Inside the charging block of a driverless truck, the upper power contact must be connected to a cable that can only enter low down. This part makes that connection.

From the block's centre, sideways and up:
- The upper contact is reached by two M6 screws at (±30, 53).
- The cable's terminal should be at (0, -51), in front of the window where the cable comes in. It needs a pressed-in M6 nut, which takes a hole of 8.7 mm. The nut stands 4 mm proud on the side of the contacts, where the plastic has a recess for it, 14 mm across and 7 deep.
- The pocket that holds all this is 124 mm wide and 136 high, in plastic.
- Screws of opposite polarity stand at (±30, -51), and signal screws at (±52, 2). All have 12 mm washers, and 10 mm of air is wanted to each.
- It carries 100 A for up to an hour at a time, in still air.

200 a year.

Both screws of the contact should share the current, and the way down has to stay clear of the other screws. That gives a flat T: a crossbar of 80 x 20 mm over the two upper screws, and a stem 20 mm wide down the middle to the terminal.

I take 3 mm copper sheet. The stem's section is 60 mm², so 100 A makes 1.7 A/mm². Over the 104 mm between the screws' level and the terminal the resistance is about 0.03 mΩ and the heat 0.3 W, which still air can carry off.

The stem's edge is 14 mm from the washers of opposite polarity, and the signal washers are farther away. The strap ends at least 5 mm inside the pocket's top and bottom. Being flat, it needs only laser cutting: two 6.6 mm holes, one of 8.7 for the nut, and corners of R4. Tumbling removes the burrs, so the strap lies flat under the screws.

CAD program (build123d, mm):

```python
"""Charge strap. Brings the upper contact down to a terminal at the window where the cable comes in"""

from build123d import *

UP = (0, 0, 1)
DOWN = (0, 0, -1)
CLEAR = {3: 3.4, 4: 4.5, 5: 5.5, 6: 6.6, 8: 9, 10: 11, 12: 13.5}  # ISO 273 clearance holes
CLINCH = {4: (5.4, 7.9, 2), 5: (6.4, 8.7, 2), 6: (8.7, 11, 4)}  # hole, body and height of a clinch nut
CONTACTS_AT = [(0, -51), (0, 53)]
CONTACT_SCREW_Y = 30
STRAP_T = 3
STRAP_W = 20


def seat(at, way, across=None):
    """A place whose z axis points along way."""
    return Plane(at, x_dir=across, z_dir=way).location


def both(half):
    return (-half, half)


def bosses(spots, way, d, length, mode=Mode.ADD):
    """Round bosses that rise from the spots along way."""
    with Locations(*[seat(spot, way) for spot in spots]):
        Cylinder(d / 2, length, align=(Align.CENTER, Align.CENTER, Align.MIN), mode=mode)


def holes(spots, way, d, depth):
    """Holes into a face that looks along way."""
    bosses(spots, -Vector(way), d, depth, Mode.SUBTRACT)


def outline(*corners):
    """A sketch through corners (u, v), or (u, v, radius) where it is rounded."""
    with BuildSketch() as sketch:
        Polygon(*[corner[:2] for corner in corners], align=None)
        for u, v, radius in (corner for corner in corners if len(corner) == 3):
            fillet(sketch.vertices().sort_by_distance((u, v, 0))[0], radius)
    return sketch.sketch


def mirrored_u(*half):
    """Corners of an outline that is symmetric about u = 0."""
    return [*half, *[(-c[0], *c[1:]) for c in reversed(half)]]


(_, low), (_, high), half = *CONTACTS_AT, STRAP_W / 2
with BuildPart() as strap:
    extrude(outline(*mirrored_u((half, low - half, 4), (half, high - half, 4), (CONTACT_SCREW_Y + half, high - half, 4), (CONTACT_SCREW_Y + half, high + half, 4))), STRAP_T, dir=DOWN)
    holes([(x, high, 0) for x in both(CONTACT_SCREW_Y)], UP, CLEAR[6], STRAP_T)
    holes([(0, low, 0)], UP, CLINCH[6][0], STRAP_T)

result = strap.part
```
